Top cover of a splash-proof steering servo: it closes the gearbox and hangs the servo in a truck. Datum: lower seam, middle of the 40 × 20 case, x toward the output; mm.
- Rests at z 0 on posts 40.5 apart; M3 screws on 48.5 × 10.
- Output: x 10, shaft 5.96, bush 9 × 2 with foot z 9.15, O-ring 6 × 1 above; 80 N sideways; horn starts at z 13.4.
- Output wheel 16.9 across, to z 5.45. Its lug, 2 wide and 6.9 out, z 5.45 to 7.05, points to +x at centre; stop it at ±90° against 0.54 N m.
- Gears at x -1.2 (14.6 across, top dished 9.6 × 1.2) and x -10.2 reach z 8.7; their 1.5 pins reach z 10.4.
- Deck below: a gasket 0.52 wide, centred 0.9 inside the outline, seals on the cover's flat rim; keys 1.35 inside the outline; four 1.8 screws at ±17.4, ±7.4 enter 4.7.
- Label 16.2 × 10.
- 50,000 yearly.

Tabs, bearing seats, stops and screw posts in one piece point to moulding, and the bearing load to a stiff plastic, PA6-GF30. The walls are 1.25 mm and the tabs 3.8, each tab with a rib and coved into the wall.

The bush presses into an 8.92 mm seat. Above it a 7.62 mm groove leaves 0.83 round the shaft for the 1 mm ring, a squeeze of 17%.

The lug meets its stops about 5.9 mm out, so stall torque makes 0.54 / 0.0059 = 92 N. Each stop is a 1.2 mm rib with a buttress behind it.

The pins set the height. Their seats end at z 10.5, only 0.5 mm under the label's recess, so they are finished with a flat-bottom drill; a pointed one would leave less. That same set-up measures them from the bush seat. The posts have 1.6 mm pilot holes, 5.6 deep, in which the screws form their thread.

The model, in build123d:

```python
"""Top cover."""

from math import radians, tan
from build123d import *

CASE_L, CASE_W, CASE_H, CASE_R = 40, 20, 37.5, 1
BOTTOM_H, MIDDLE_H, DECK_H = 6.5, 15.2, 3
Z_MIDDLE = BOTTOM_H
Z_DECK = Z_MIDDLE + MIDDLE_H
Z_COVER = Z_DECK + DECK_H
DRAFT, FINE_DRAFT = 1, 0.6
LEAD_IN, SMALL_LEAD_IN, EDGE_BREAK, ROOT_R = 0.3, 0.2, 0.1, 0.4
SCREW_X = 17.4
SCREW_Y = 7.4
CORNERS = [(i * SCREW_X, j * SCREW_Y) for i in (1, -1) for j in (1, -1)]
FAST_BACKLASH = 0.08
SLOW_BACKLASH = 0.04
MOTOR_PINION, WHEEL_1 = (0.3, 9, 0.35, 0.95, FAST_BACKLASH), (0.3, 51, -0.35, 0.9, FAST_BACKLASH)
PINION_3, OUTPUT_WHEEL = (0.7, 9, 0.3, 1, SLOW_BACKLASH), (0.7, 23, -0.3, 0.85, SLOW_BACKLASH)  # coarse, for the 67 N of a stall
OUTPUT_X = 10
CENTRE_X = OUTPUT_X - PINION_3[0] * (PINION_3[1] + OUTPUT_WHEEL[1]) / 2
MOTOR_X = CENTRE_X - MOTOR_PINION[0] * (MOTOR_PINION[1] + WHEEL_1[1]) / 2
WHEEL_1_FACE, WHEEL_2_FACE, WHEEL_3_FACE, OUTPUT_FACE = 1, 1.8, 3, 4.6
COVER_PLAY = 0.15
GEAR_GAP = 0.25
Z_GEAR_1 = 22.25
Z_GEAR_2 = Z_GEAR_1 + WHEEL_1_FACE + GEAR_GAP
Z_GEAR_3 = Z_OUTPUT = Z_GEAR_2 + WHEEL_2_FACE + GEAR_GAP
GEAR_3_H = OUTPUT_FACE + GEAR_GAP + WHEEL_3_FACE
GEAR_2_H = Z_GEAR_3 + GEAR_3_H - Z_GEAR_2
DISH_DEPTH = 1.2
Z_PIN_TOP = 35.1
PIN_SEAT = 1.5
PIN_LEAD_IN = 0.1
PIN_END_PLAY = 0.1
BUSH_BORE = 6
BUSH_D = 9
BUSH_L = 2
BUSH_PLAY, BUSH_PRESS, BUSH_COLLAR_D = 0.04, 0.08, 11
Z_UPPER_BUSH = 33.85
JOURNAL_D, BUSH_SEAT = BUSH_BORE - BUSH_PLAY, BUSH_D - BUSH_PRESS
LUG_W = 2
SHAFT_RING, SHAFT_SQUEEZE, SHAFT_GROOVE_W = (6, 1), 0.17, 1.2  # a greased, slowly swinging seal: the least squeeze that two moulded faces keep
SHAFT_GROOVE_D = JOURNAL_D + 2 * SHAFT_RING[1] * (1 - SHAFT_SQUEEZE)
COVER_WALL = 1.25
TAB_L, TAB_W, TAB_T, TAB_R, TAB_EDGE = 55.4, 18.7, 3.8, 1, 0.2
MOUNT_L, MOUNT_W, MOUNT_HOLE, MOUNT_SLOT = 48.5, 10, 4.5, 2.2  # standard servo mounting pattern
TAB_RIB_L, TAB_RIB_W, TAB_RIB_H = 48.8, 1.6, 0.9
TAB_CORE_D, TAB_CORE_DEPTH = 2.6, 2.2
SHOULDER_H, NOSE_X, NOSE_DROP, TAIL_X, TAIL_DROP, EDGE_R = 8.9, -7, 0.8, 8, 0.3, 0.3
ROOF_H, ROOF_FOOT_H, ROOF_FOOT, ROOF_TOP = 10.7, 8.6, (-11, 19, 18), (-9.6, 17.5, 17.3)
PAD_H, PAD_FOOT, PAD_TOP = 11.1, (-17.2, 4.6, 13.6), (-15.2, 2.6, 11.6)
FLUTES, FLUTE_X, FLUTE_PITCH, FLUTE_W, FLUTE_Y, FLUTE_DEPTH = 5, -2.3, 4, 2, 6.4, 0.3
BOSS_D, BOSS_TOP_D, BOSS_STEP, BOSS_HOLE = 13, 9.4, 0.4, 6.3
LABEL_L, LABEL_W, LABEL_R, LABEL_X, LABEL_MARGIN, FILM_T = 16.2, 10, 0.5, -6.4, 0.2, 0.1
CEILING_H, LOFT_H = 7.7, 9.6  # room under the shoulder and under the roof
LOFT_WIDE, LOFT_NARROW, LOFT_R = (-8.8, 16.4, 15.2), (-14.2, 0, 9.6), 3.2  # the corners pass clear of the screw posts
POST_R, POST_PILOT, POST_PILOT_DEPTH = 1.8, 1.6, 5.6
SOCKET_BOSS_D = 3.2
STOP_T, STOP_BUTTRESS, STOP_Y, STOP_GAP = 1.2, 3.8, 4.9, 0.35
FLIP = Rot(180, 0, 0)


def level(z):
    return Plane.XY.offset(z)


def revolved(*corners, rounded=()):
    """A round body about z from the (radius, z) corners of its section, some of them rounded."""
    with BuildPart() as body:
        with BuildSketch(Plane.XZ) as section:
            Polygon(*corners, align=None)
            if rounded:
                fillet([section.vertices().sort_by_distance(corners[k])[0] for k in rounded], ROOT_R)
        revolve(axis=Axis.Z)
    return body.part


def drafted(outline, height, angle, end_r=0):
    """A level sketch extruded up or down, its sides leaning in by the angle and its far edges rounded."""
    bodies = []
    for face in outline.faces():
        with BuildPart() as body:
            extrude(face, abs(height), dir=(0, 0, height))
            sides = [f for f in body.faces() if f.bounding_box().size.Z > abs(height) / 2]
            draft(sides, Plane(face.center(), z_dir=(0, 0, height)), angle)
            if end_r:
                fillet(body.edges().group_by(Axis.Z)[-1 if height > 0 else 0], end_r)
        bodies.append(body.part.solid())
    return bodies


def bore(d, depth, lead_in=LEAD_IN, taper=0, round_floor=False):
    """A hole from z = 0 downward with a chamfered mouth."""
    r = d / 2
    return revolved((0, 0), (0, -depth), (r - depth * tan(radians(taper)), -depth), (r, -lead_in), (r + lead_in, 0), rounded=[2] * round_floor)


def peg(d, height, lead_in=LEAD_IN, taper=0, round_root=False):
    """A stud from z = 0 upward with a chamfered tip."""
    r, foot = d / 2, d / 2 + height * tan(radians(taper))
    tip = (r, height - lead_in), (r - lead_in, height), (0, height)
    if round_root:
        return revolved((0, -EDGE_BREAK), (foot + 2 * ROOT_R, -EDGE_BREAK), (foot + 2 * ROOT_R, 0), (foot, 0), *tip, rounded=[3])
    return revolved((0, 0), (foot, 0), *tip)


def pin_seat(depth, point=180):
    """A drilled seat for a gear pin from z = 0 downward, with the drill's point under that depth."""
    r = PIN_SEAT / 2
    return revolved((0, 0), (0, -depth - r * tan(radians(90 - point / 2))), (r, -depth), (r, -PIN_LEAD_IN), (r + PIN_LEAD_IN, 0))


def span(outline, z):
    """A rectangle at height z from (from x, to x, width)."""
    start, end, width = outline
    with BuildSketch(level(z)) as face:
        with Locations(((start + end) / 2, 0)):
            Rectangle(end - start, width)
    return face.sketch


def corner_posts(r):
    """The four corners of the case, each out to a radius r round its screw."""
    reach = 4 * r
    with BuildSketch() as posts:
        with GridLocations(2 * (SCREW_X - r) + reach, 2 * (SCREW_Y - r) + reach, 2, 2):
            RectangleRounded(reach, reach, r)
    return posts.sketch


def room(wall, post_r, z):
    """The inside of a case piece at height z, between its walls and corner posts."""
    with BuildSketch(level(z)) as inside:
        Rectangle(CASE_L - 2 * wall, CASE_W - 2 * wall)
        add(corner_posts(post_r), mode=Mode.SUBTRACT)
        fillet([v for v in inside.vertices() if abs(v.Y) > SCREW_Y + 0.1 or abs(v.X) > SCREW_X + 0.1], 1.5 * ROOT_R)
    return inside.sketch


def fall(height, start, drop):
    """What the shoulder, or the ceiling under it, loses as it curves down from x = start to the nearer end."""
    way = 1 if start > 0 else -1
    end = way * CASE_L / 2
    with BuildSketch(Plane.XZ) as wedge:
        with BuildLine():
            TangentArc((start, height), (end, height - drop), tangent=(way, 0))
            Polyline((end, height - drop), (end, height + drop), (start, height + drop), (start, height))
        make_face()
    return wedge.sketch


def cover_seats():
    """The top cover's pin seats as (x, height of the mouth, depth)."""
    mouths = ((CENTRE_X, Z_GEAR_3 + GEAR_3_H - DISH_DEPTH + COVER_PLAY), (MOTOR_X, Z_GEAR_2 + GEAR_2_H + COVER_PLAY))
    return [(x, z - Z_COVER, Z_PIN_TOP + PIN_END_PLAY - z) for x, z in mouths]


boss_h, nose_h, bush_h = CASE_H - Z_COVER, SHOULDER_H - NOSE_DROP, Z_UPPER_BUSH - Z_COVER
with BuildPart() as cover:
    # shell
    with BuildSketch():
        RectangleRounded(CASE_L, CASE_W, CASE_R)
    extrude(amount=SHOULDER_H, taper=FINE_DRAFT)
    for start, drop in ((NOSE_X, NOSE_DROP), (TAIL_X, TAIL_DROP)):
        extrude(fall(SHOULDER_H, start, drop), CASE_W, both=True, mode=Mode.SUBTRACT)
    fillet([e for e in cover.edges() if e.bounding_box().min.Z > CEILING_H and (abs(e.center().Y) > SCREW_Y or abs(e.center().X) > SCREW_X)], EDGE_R)
    # mounting tabs with slotted holes and a rib each, both coved into the wall
    with BuildPart() as tabs:
        with BuildSketch(mode=Mode.PRIVATE) as outline:
            RectangleRounded(TAB_L, TAB_W, TAB_R)
            with GridLocations(MOUNT_L, MOUNT_W, 2, 2):
                Circle(MOUNT_HOLE / 2, mode=Mode.SUBTRACT)
            with GridLocations(TAB_L, MOUNT_W, 2, 2):
                Rectangle(TAB_L - MOUNT_L, MOUNT_SLOT, mode=Mode.SUBTRACT)
            fillet([v for v in outline.vertices() if abs(abs(abs(v.Y) - MOUNT_W / 2) - MOUNT_SLOT / 2) < 0.01], ROOT_R)
        add(drafted(outline.sketch, TAB_T, DRAFT, TAB_EDGE))
        with GridLocations(MOUNT_L, 0, 2, 1):
            with Locations(FLIP):
                add(bore(TAB_CORE_D, TAB_CORE_DEPTH, EDGE_BREAK, DRAFT, round_floor=True), mode=Mode.SUBTRACT)
    for height, width in ((TAB_T, CASE_W - 2 * (CASE_R + EDGE_BREAK)), (TAB_T + TAB_RIB_H, TAB_RIB_W - 2 * EDGE_R - 2 * EDGE_BREAK)):
        cove_l = CASE_L - 2 * height * tan(radians(FINE_DRAFT)) + 2 * ROOT_R
        with BuildSketch(Plane.XZ):
            with Locations((0, height + ROOT_R)):
                Rectangle(cove_l, 2 * ROOT_R, align=(Align.CENTER, Align.MAX))
                with GridLocations(cove_l, 0, 2, 1):
                    Circle(ROOT_R, mode=Mode.SUBTRACT)
        extrude(amount=width / 2, both=True)
    with BuildSketch(level(TAB_T), mode=Mode.PRIVATE) as rib:
        SlotOverall(TAB_RIB_L, TAB_RIB_W)
    add(drafted(rib.sketch, TAB_RIB_H, 3 * DRAFT, EDGE_R))
    # roof, fluted along both edges
    with BuildPart():
        loft([span(ROOF_FOOT, ROOF_FOOT_H), span(ROOF_TOP, ROOF_H)], ruled=True)
        flute = [(FLUTE_Y, ROOF_H), (FLUTE_Y, ROOF_H - FLUTE_DEPTH), (ROOF_TOP[2] / 2 - FLUTE_DEPTH, ROOF_H - FLUTE_DEPTH),
                 (ROOF_FOOT[2] / 2 - FLUTE_DEPTH, ROOF_FOOT_H), (CASE_W / 2, ROOF_FOOT_H), (CASE_W / 2, ROOF_H)]
        with BuildSketch(*[Plane.YZ.offset(FLUTE_X + k * FLUTE_PITCH) for k in range(FLUTES)]):
            Polygon(*flute, align=None)
            mirror(about=Plane.YZ)
        extrude(amount=FLUTE_W / 2, both=True, mode=Mode.SUBTRACT)
    # label pad and shaft boss
    loft([span(PAD_FOOT, nose_h), span(PAD_TOP, PAD_H)], ruled=True)
    with BuildSketch(level(PAD_H)):
        with Locations((LABEL_X, 0)):
            RectangleRounded(LABEL_L + 2 * LABEL_MARGIN, LABEL_W + 2 * LABEL_MARGIN, LABEL_R)
    extrude(amount=-FILM_T, mode=Mode.SUBTRACT)
    with Locations((OUTPUT_X, 0)):
        add(revolved((0, LOFT_H), (BOSS_D / 2, LOFT_H), (BOSS_D / 2, ROOF_H + BOSS_STEP), (BOSS_TOP_D / 2, boss_h), (0, boss_h), rounded=[2, 3]))
    # gear room, with a buttressed stop at each side for the output gear's lug
    with BuildPart(mode=Mode.SUBTRACT):
        add(drafted(room(COVER_WALL, POST_R, 0), CEILING_H, FINE_DRAFT, ROOT_R))
        extrude(fall(CEILING_H, NOSE_X, NOSE_DROP), CASE_W, both=True, mode=Mode.SUBTRACT)
        with BuildSketch(level(CEILING_H - NOSE_DROP), mode=Mode.PRIVATE) as upper:
            for start, end, width in (LOFT_WIDE, LOFT_NARROW):
                with Locations(((start + end) / 2, 0)):
                    RectangleRounded(end - start, width, LOFT_R)
        add(drafted(upper.sketch, LOFT_H - CEILING_H + NOSE_DROP, DRAFT, ROOT_R))
        with BuildSketch(level(Z_OUTPUT + OUTPUT_FACE + STOP_GAP - Z_COVER)):
            with Locations((OUTPUT_X - LUG_W / 2, 0)):
                behind = (Align.MAX, Align.CENTER)
                Rectangle(STOP_T, CASE_W, align=behind)
                Rectangle(STOP_BUTTRESS, 2 * (STOP_Y + STOP_T), align=behind)
                Rectangle(STOP_BUTTRESS, 2 * STOP_Y, align=behind, mode=Mode.SUBTRACT)
        extrude(amount=LOFT_H, mode=Mode.SUBTRACT)
    # pin sockets, flat-bottomed so that they reach close under the label
    for x, mouth, depth in cover_seats():
        with Locations(Pos(x, 0, LOFT_H) * FLIP):
            add(peg(SOCKET_BOSS_D, LOFT_H - mouth, EDGE_BREAK, DRAFT, round_root=x == CENTRE_X))
        with Locations(Pos(x, 0, mouth) * FLIP):
            add(pin_seat(depth), mode=Mode.SUBTRACT)
    # bush seat, O-ring groove, shaft hole and the case screws' pilot holes
    with Locations(Pos(OUTPUT_X, 0, LOFT_H) * FLIP):
        add(peg(BUSH_COLLAR_D, LOFT_H - bush_h, SMALL_LEAD_IN, DRAFT))
    with Locations(Pos(OUTPUT_X, 0, bush_h) * FLIP):
        add(bore(BUSH_SEAT, BUSH_L, SMALL_LEAD_IN), mode=Mode.SUBTRACT)
    with Locations(Pos(OUTPUT_X, 0, bush_h + BUSH_L) * FLIP):
        add(bore(SHAFT_GROOVE_D, SHAFT_GROOVE_W, EDGE_BREAK), mode=Mode.SUBTRACT)
    with Locations((OUTPUT_X, 0)):
        Hole(BOSS_HOLE / 2)
    with Locations(*[Pos(x, y) * FLIP for x, y in CORNERS]):
        add(bore(POST_PILOT, POST_PILOT_DEPTH, SMALL_LEAD_IN, FINE_DRAFT), mode=Mode.SUBTRACT)

result = cover.part
```
